A spring-loaded screwdriver holder slides on its own rail; this part only keeps one compression spring straight and catches the holder at the bottom of its 10 mm float. At the top it enters a socket 5.1 mm in diameter and 6 mm deep in a fixed bar, where an M3 screw comes down through the bar and reaches 5 mm into it. The holder, 28 mm thick with a 6.1 mm hole, hangs with its underside 66 mm below the bar; the spring between them has a 5.9 mm bore, and the catch must take about 20 N at the end of every screw driven.

Since the rail does the guiding, the rod must not: at 5 mm diameter it has 0.55 mm of room all round in the holder and 0.45 mm in the spring, enough never to bind.

The length follows from the fit: 6 mm in the socket plus 66 mm down to the holder's underside makes 72 mm. A washer screwed to the lower end then stops the holder exactly there. To change the spring, hold the holder up, undo the screw in the bar and draw the rod out downward, washer and all.

I cut it from ground stainless 303 bar, which already has the smooth surface a sliding spring wants and turns and taps easily. Both ends are faced, chamfered 0.3 mm and tapped M3, 7 mm deep. They are alike, so it cannot go in the wrong way up. 20 N on an M3 screw is about 4 MPa, so the catch is far from its limit. It is passivated.

CAD program (CadQuery, mm):

```python
"""Short rod."""

import math
import cadquery as cq

PITCH = {3: 0.5, 4: 0.7, 5: 0.8, 6: 1, 8: 1.25, 10: 1.5}  # ISO 261 coarse

HOLDER_H = 28
HOLDER_Z = 392
BAR_Z = 444
ROD_D = 5
ROD_SOCKET = 6
LUG_Z = (346, 354)
ROD_ENDS = (HOLDER_Z - HOLDER_H / 2, LUG_Z[0])  # heights of the lower ends of this rod and of a longer one beside it
ROD_LENGTHS = [BAR_Z + ROD_SOCKET - z for z in ROD_ENDS]


def blind_threads(body, mouths, d, engaged):
    """Threads 1.5 pitches past the screw's tip, drilled 2 pitches further."""
    deep = math.ceil(engaged + 1.5 * PITCH[d])
    for mouth in mouths:
        body = body.faces(mouth).workplane(origin=(0, 0, 0)).hole(d, deep)
        body = body.faces(mouth).workplane(origin=(0, 0, 0)).hole(d - PITCH[d], deep + 2 * PITCH[d])
    return body


length = ROD_LENGTHS[0]

rod = cq.Workplane("XY").circle(ROD_D / 2).extrude(length)
rod = rod.edges("%CIRCLE").chamfer(0.3)
rod = blind_threads(rod, ["<Z", ">Z"], 3, 6)

result = rod
```
